Under each motor of a spray drone hangs a bar with two nozzles, on a vertical tube. This part fixes the tube to the clamp above. Datum: the clamp's flat underside, at the tube's axis, measured downward.

- The clamp offers four M3 threads at ±11 mm along the arm and ±5.25 mm across it. They lie in two jaws that move slightly together when the clamp is tightened.
- The tube is 12 mm outside and 10 mm inside. It will be bonded, and secured by a 2 × 12 mm spring pin across the arm, 14 mm down.
- The bar weighs up to 0.2 kg and hangs 130 mm down. Allow three times its weight, in any direction.
- No liquid passes through here, but everything gets wet with crop chemicals.

Yearly need: 6,000.

Everything here is light but wet, so one PA6-GF30 moulding does the job and cannot corrode.

The tube is held from both sides. A short socket surrounds its end, and an 18 mm plug fills its bore, with 0.25 mm on the diameter for adhesive at the floor of each; the draft widens this to 0.35 mm at the socket's mouth and 0.57 mm near the plug's end. The sideways load is 6 N × 0.13 m = 0.8 N m; on the plug's root, 9.75 mm outside and 5 mm inside, that is about 9 MPa.

The plug is cored from above to keep its wall near 2.4 mm, and its end is closed. A 35 mm cup with a 2.5 mm floor and a 5 mm deeper rim spreads the load to the screws.

The screw holes are 3.7 mm, wide enough to let the clamp's jaws close. The pin hole is drilled in a jig after moulding, so the tool needs no side core.

The model, in FreeCAD:

```python
"""Spray hanger. A cup screwed under the motor clamp, with a socket round the drop tube and a plug that is bonded and pinned in it; z points down."""

import FreeCAD as App
import Part
from FreeCAD import Vector

GLUE_GAP = 0.25
DROP_D = 12
DROP_WALL = 1
SPRING_PIN_D = 2
HANGER_D, HANGER_T, HANGER_FLOOR, HANGER_HOLES = 35, 7.5, 2.5, [(x, y) for x in (-11, 11) for y in (-5.25, 5.25)]
HANGER_PIN = 14
EY = Vector(0, 1, 0)
EZ = Vector(0, 0, 1)


def spin(points):
    """Revolves (radius, z) points about z."""
    corners = [Vector(x, 0, z) for x, z in points]
    return Part.Face(Part.makePolygon(corners + corners[:1])).revolve(Vector(0, 0, 0), EZ, 360)


drilled = True

r, floor, socket, plug = HANGER_D / 2, HANGER_FLOOR, (DROP_D + GLUE_GAP) / 2, (DROP_D - GLUE_GAP) / 2 - DROP_WALL
part = spin([(2.5, 0), (r, 0), (r - 0.15, HANGER_T), (r - 2, HANGER_T), (r - 2.15, floor), (socket + 2.6, floor), (socket + 2.5, HANGER_T), (socket + 0.05, HANGER_T), (socket, floor),
             (plug, floor), (plug - 0.16, floor + 17.5), (plug - 0.6, floor + 18), (0, floor + 18), (0, floor + 16), (2.2, floor + 16)])
for x, y in HANGER_HOLES:
    part = part.cut(Part.makeCylinder(3.7 / 2, floor, Vector(x, y, 0), EZ))  # wide, since the clamp's ears move as it closes
if drilled:
    part = part.cut(Part.makeCylinder(SPRING_PIN_D / 2, 2 * socket, Vector(0, -socket, HANGER_PIN), EY))

result = part
Part.show(result)
```
